The deck of our mower hangs on two cranks that span the machine. Please design the cross member that joins each crank's arms.

It turns on a fixed 20 mm rod, through two flanged bronze bushes of 25 mm outside diameter, 22 mm long, with 3 mm flanges. The frame's inner faces are 896 mm apart, and a 1.5 mm shim goes between each flange and the frame. Arms of 8 and 10 mm steel plate sit over the member. On the front crank their middles are at 376, 406 and 437 mm either side of the centre. The drive arms are those at 406.

Each drive arm brings up to 135 N m. If one actuator lags, that torque must cross to the other end without tilting the deck by more than 3 mm at a lever of 155 mm. Outdoor use; 800 a year.

Twist governs here, not strength. A tube of 34 mm with a 6 mm wall has a polar moment of 108,000 mm⁴. Over the 812 mm between the drive arms, 135 N m twists it by 0.73 degrees, which is 2 mm at the lever. The shear stress is only 25 MPa, even at the thinner walls round the bushes.

The tube is sawn from S355 to 886 mm. With two flanges and two shims that leaves 1 mm of end play in the frame, which other shims can trim. The 22 mm bore clears the rod by 1 mm all round.

Each end is opened to 25 mm for 25 mm of depth, 3 mm more than the bush needs, and keeps a 4.5 mm wall. The front crank's outermost arms are welded right over these seats and the heat would distort them, so the seats are reamed after welding. They are masked when the crank is zinc-plated.

The part in CadQuery (millimetres):

```python
"""Crank tube."""

import cadquery as cq

SIDES = (-1, 1)  # right, left
CRANK_D, CRANK_WALL, CRANK_HALF = 34, 6, 443
PIVOT_BUSH = (20.1, 25, 22, 34, 3)  # bore, seat, length, flange, its thickness


def turned(profile):
    """The half section of a round piece: radius and height."""
    return cq.Workplane("XZ").polyline(profile).close().revolve(360, (0, 0, 0), (0, 1, 0))


CRANK_SEAT_L = PIVOT_BUSH[2] + 3

part = (
    cq.Workplane("XY")
    .circle(CRANK_D / 2)
    .circle(CRANK_D / 2 - CRANK_WALL)
    .extrude(CRANK_HALF, both=True)
)
r, end = PIVOT_BUSH[1] / 2, CRANK_HALF - CRANK_SEAT_L
for s in SIDES:
    part = part.cut(turned([(0, s * CRANK_HALF), (r, s * CRANK_HALF), (r, s * end), (0, s * (end - 0.6 * r))]))

result = part
```
